Liquid cooling for server chips: this part takes the heat from the chip and gives it to the coolant.

- Chips: 700 W on 56 x 48 mm, or 350 W on 68 x 48 mm. Pressed on with up to 700 N.
- Coolant: 25% propylene glycol, 1.5 l/min, filtered to 50 µm, at up to 47 °C. Chip below 90 °C.
- Proof pressure 10.5 bar.
- A copper lid, 80 x 60 mm, is joined on top. Its room is 68 x 46 mm with 4.5 mm corner radii, and 4.1 mm deep. Coolant enters and leaves through 10 mm ports, 26 mm each side of the middle along the length.
- Flat chip face.
- 18,000 a year.

Heat has to spread sideways and then reach a slow liquid, so I want copper and a lot of surface. The base is 80 x 60 x 4 mm, with fins skived from the same metal, which leaves no joint in the heat's path.

There are 57 fins, 0.3 mm thick, 4 mm high and 40 mm long, at 0.8 mm pitch. Their sides give 57 × 2 × 4 × 40 = 18,240 mm². The 0.5 mm gaps are ten times the filter size, and the coolant runs through them at about 0.22 m/s.

The fins fill 45.1 of the room's 46 mm, so little coolant slips past. Each end keeps 14 mm free as a header under its port. The braze fills the 0.1 mm above the fins and ties them to the lid.

A flat land, 6 to 7 mm wide, is left all round for the braze, and the chip face is ground afterwards. The fins are shorter than either chip, so heat from the ends must spread through the 4 mm base. The chip's temperature is to be tested.

CAD program (CadQuery, mm):

```python
"""Cold plate base. Lies on its chip; the phase-change film between them is left out."""

import cadquery as cq

PLATE_L = 80
PLATE_W = 60
BASE_T = 4
FIN_T, FIN_PITCH, FIN_H, FIN_L, FINS = 0.3, 0.8, 4, 40, 57

base = cq.Workplane("XY").box(PLATE_L, PLATE_W, BASE_T, centered=(True, True, False))
fins = (
    cq.Workplane("XY", origin=(0, 0, BASE_T))
    .rarray(1, FIN_PITCH, 1, FINS)
    .rect(FIN_L, FIN_T)
    .extrude(FIN_H)
)

result = base.union(fins)
```
